A solar module's output cable leaves its junction box through a threaded spigot. This part closes the gland: it forces a collet home and its fingers onto the cable.

Datum: the spigot's end, on the cable axis; plus is outward.

- Spigot: M14 x 1.5, 12 mm long from the box wall.
- Collet collar: 12 mm in diameter, from 0 to +1.5 mm; clamp it against the spigot.
- Collet fingers: outside radius 4.5 mm at +6 mm, narrowing by 20° a side to their ends at +8.5 mm; press them inward.
- Cable: 5.7 mm in diameter, passing through.
- The module's rear sheet lies 10 mm from the axis.
- Tightened once with a spanner, on the bench.
- Flame-retardant; outdoors, -40 to 85 °C.
- 600,000 a year.

The rear sheet limits the radius to 10 mm. An 18 mm body leaves 1 mm clear and a 2 mm wall outside the M14 thread.

The skirt reaches back 9.5 mm, just over six turns, and ends 2.5 mm short of the box wall. So the nut always stops on the collar, and never on the box. Its inner shoulder at +1.5 mm clamps the collar. From +4.5 mm the bore narrows on the same 20° cone as the fingers and drives them in over their whole sloped length. The throat is 6.5 mm wide, about 0.4 mm clear of the cable all round.

A spanner needs flats, but a hexagon round the whole body would bring its corners beyond the 10 mm limit. The flats therefore sit on the narrower outer end: 14 mm across and about 5 mm long, up to a tip bevelled at 45°.

It is moulded in flame-retardant PA6 with draft outside; the thread needs an unscrewing core.

The model, in build123d:

```python
"""Gland nut. Run down on the bench, before the box is stuck on, until it clamps the collet's collar on the spigot's end, z = 0."""

from math import radians, tan
from build123d import *

DRAFT = 0.6
THREAD = 14
COLLAR_T = 1.5
FINGER_D = 9
CONE_Z = 6
CONE_ANGLE = 20
NUT_D, NUT_AF, NUT_THREAD, NUT_END, NUT_WALL = 18, 14, 9.5, 10.5, 2
UP = (Align.CENTER, Align.CENTER, Align.MIN)


def on_cone(z):
    """A point (r, z) of the cone between collet and nut; z counts from the spigot's end."""
    return FINGER_D / 2 - (z - CONE_Z) * tan(radians(CONE_ANGLE)), z


def nut_room():
    mouth, throat = on_cone(CONE_Z - 1.5), on_cone(NUT_END - 1)
    with BuildPart() as room:
        with BuildSketch(Plane.XZ):
            Polygon((0, -NUT_THREAD), (THREAD / 2, -NUT_THREAD), (THREAD / 2, COLLAR_T), (mouth[0] + 0.1, COLLAR_T), mouth, throat,
                    (throat[0], NUT_END), (0, NUT_END), align=None)
        revolve(axis=Axis.Z)
    return room.part


with BuildPart() as nut:
    with BuildSketch(Plane.XY.offset(-NUT_THREAD)):
        Circle(NUT_D / 2)
    extrude(amount=NUT_THREAD + COLLAR_T + NUT_WALL, taper=DRAFT)
    fillet(nut.edges().group_by(Axis.Z)[-1], 0.6)
    with BuildSketch(Plane.XY.offset(COLLAR_T + NUT_WALL)):
        RegularPolygon(NUT_AF / 2, 6, major_radius=False)
    extrude(amount=NUT_END - COLLAR_T - NUT_WALL, taper=DRAFT)
    with Locations((0, 0, -NUT_THREAD)):
        Cone(NUT_AF / 2 - NUT_WALL + NUT_THREAD + NUT_END, NUT_AF / 2 - NUT_WALL, NUT_THREAD + NUT_END, align=UP, mode=Mode.INTERSECT)
    add(nut_room(), mode=Mode.SUBTRACT)

result = nut.part
```
